One piece has to carry the camera, the face and the crown of the skull on top of the neck post. Datum: the post's axis at its top face; y back, z up.

- Post: 34 mm across, with an 18 mm cable hole and four M3 threads on a 24.5 mm circle, at 45° to x and y.
- Depth camera: back face at y −42, centre at z 43, two M3 threads at x ±22.5. Its USB-C socket is in the middle of that face, with the cable leaving backward.
- Visor: two bosses end at y −42, at x ±22, z 83. They have M3 inserts and are screwed from behind.
- Skull: two bosses come from behind and end at y −38, at x ±22, z 68. Their M3 screws need a thread here.

A hand may push the visor with 200 N, which arrives at its two screws. Needed: 100 a year, with no press tool.

The faces at y −42 and −38 ask for a 4 mm upright, and the post asks for a level foot. A single strip with one bend gives both: laser-cut 5052-H32, which takes the bend, 56 mm wide, with an inner radius of 4 mm.

The push acts 81 mm above the middle of the foot: 16.2 N m. Beside the front screws the holes leave about 41 of the 56 mm, with a modulus of 109 mm³, so the stress is about 150 MPa against a yield of about 190. A 3 mm sheet would reach yield.

The foot has an 18 mm hole over the cable's way and four 3.4 mm holes. The upright has a 20 mm hole behind the camera's socket and clearance holes for camera and visor. Only the two crown holes are tapped: all these screws come from behind, and the skull's pass through its own bosses first and end in the upright. The outermost holes keep 3.8 mm to the edge.

CAD program (build123d, mm):

```python
"""Head bracket. Here z counts from the robot's hip roll axes: the post's top face, the brief's datum, lies at z = 692."""

import math
from dataclasses import dataclass
from build123d import *

PITCH = {2: 0.4, 2.5: 0.45, 3: 0.5, 4: 0.7, 5: 0.8, 6: 1, 8: 1.25}
CORE = {2: 1.6, 2.5: 2.05, 3: 2.5, 4: 3.3, 5: 4.2, 6: 5, 8: 6.8}
CLEAR = {2: 2.2, 2.5: 2.9, 3: 3.4, 4: 4.5, 5: 5.5, 6: 6.6, 8: 9}
LEAD_IN = 0.5  # chamfer on every seat, pilot and pin
NECK_TOP = 692
HEAD_BOLTS = (3, 4, 24.5)
BRACKET_Y = -38
BRACKET_T = 4
BRACKET_TOP = 785
CAMERA_Z = 735
CROWN_SCREWS = [(-22, 760), (22, 760)]
FACE_SCREWS, CAMERA_SCREWS = [(-22, 775), (22, 775)], [(-22.5, CAMERA_Z), (22.5, CAMERA_Z)]


@dataclass(frozen=True)
class HoleNote:
    """One line of a piece's hole table."""
    kind: str
    at: tuple
    out: tuple
    d: float
    depth: float
    through: bool


HOLE_TABLE = []


def sin(degrees):
    return math.sin(math.radians(degrees))


def cos(degrees):
    return math.cos(math.radians(degrees))


def polar(radius, degrees, centre=(0, 0)):
    return centre[0] + radius * cos(degrees), centre[1] + radius * sin(degrees)


def circle_of(bolts, centre=(0, 0)):
    """The holes of a bolt circle, which straddle +y."""
    _, count, circle = bolts
    return [polar(circle / 2, 90 + (k + 0.5) * 360 / count, centre) for k in range(count)]


def on(axis, level, points):
    """Points of a face square to an axis, from their other two coordinates."""
    return [{"x": (level, a, b), "y": (a, level, b), "z": (a, b, level)}[axis] for a, b in points]


def facing(points, out):
    return [Plane(p, z_dir=out).location for p in points]


X, Y, Z = Vector(1, 0, 0), Vector(0, 1, 0), Vector(0, 0, 1)


def holes(kind, points, out, d, depth, through=False):
    """Holes from a face that looks along out. kind: drill, flat (counterbore), plunge (with an end mill), sink (countersink for thread d), tap, ream, locate (reamed, with a lead-in) or bore."""
    if not points:
        return
    HOLE_TABLE.extend(HoleNote(kind, tuple(p), tuple(out), d, depth, through) for p in points)
    profile = [(d / 2, 0), (d / 2, -depth)]
    if kind == "tap" and not through:
        profile += [(CORE[d] / 2, -depth), (CORE[d] / 2, -depth - 2 * PITCH[d])]
    elif kind == "sink":
        profile = [(1.12 * d + 0.03, 0), (CLEAR[d] / 2, CLEAR[d] / 2 - 1.12 * d - 0.03), (CLEAR[d] / 2, -depth)]
    elif kind in ("locate", "bore"):
        profile = [(d / 2 + LEAD_IN, 0), (d / 2, -LEAD_IN), (d / 2, -depth)]
    cutter = Solid.revolve(half_section([(0, 0), *profile, (0, profile[-1][1])]), 360, Axis.Z)
    with Locations(*facing(points, out)):
        add(cutter, mode=Mode.SUBTRACT)


def half_section(profile):
    """The face in XZ through (radius, z) corners; a third number chamfers that corner."""
    points = []
    for before, corner, after in zip(profile[-1:] + profile, profile, profile[1:] + profile[:1]):
        here = Vector(corner[0], 0, corner[1])
        ways = [(Vector(p[0], 0, p[1]) - here).normalized() for p in (before, after)]
        points += [here + way * corner[2] for way in ways] if len(corner) > 2 else [here]
    return Face(Wire.make_polygon(points))


def outline(corners):
    """A sketch through (x, y, corner radius)."""
    with BuildSketch(mode=Mode.PRIVATE) as sketch:
        area = sum(a[0] * b[1] - b[0] * a[1] for a, b in zip(corners, corners[1:] + corners[:1]))
        Polygon(*[c[:2] for c in corners][::1 if area > 0 else -1], align=None)
        for x, y, radius in corners:
            if radius:
                fillet(sketch.vertices().sort_by_distance((x, y, 0))[0], radius)
    return sketch.sketch


def prism(sketch, axis, start, end, mode=Mode.ADD):
    """Extrudes a sketch along an axis; the sketch's coordinates are the other two, in their order."""
    plane, way = {"x": (Plane.YZ.offset(start), X), "y": (Plane.XZ.offset(-start), Y), "z": (Plane.XY.offset(start), Z)}[axis]
    return extrude(plane * sketch, amount=end - start, dir=way, mode=mode)


with BuildPart() as bracket:
    prism(outline([(20, NECK_TOP, 0), (20, NECK_TOP + BRACKET_T, 0), (BRACKET_Y, NECK_TOP + BRACKET_T, BRACKET_T), (BRACKET_Y, BRACKET_TOP, 0),
                   (BRACKET_Y - BRACKET_T, BRACKET_TOP, 0), (BRACKET_Y - BRACKET_T, NECK_TOP, 2 * BRACKET_T)]), "x", -28, 28)
    holes("drill", [(0, 0, NECK_TOP + BRACKET_T)], Z, 18, BRACKET_T, True)
    holes("drill", on("z", NECK_TOP + BRACKET_T, circle_of(HEAD_BOLTS)), Z, CLEAR[3], BRACKET_T, True)
    holes("drill", [(0, BRACKET_Y, CAMERA_Z)], Y, 20, BRACKET_T, True)
    holes("drill", on("y", BRACKET_Y, FACE_SCREWS + CAMERA_SCREWS), Y, CLEAR[3], BRACKET_T, True)
    holes("tap", on("y", BRACKET_Y, CROWN_SCREWS), Y, 3, BRACKET_T, True)

result = bracket.part
```
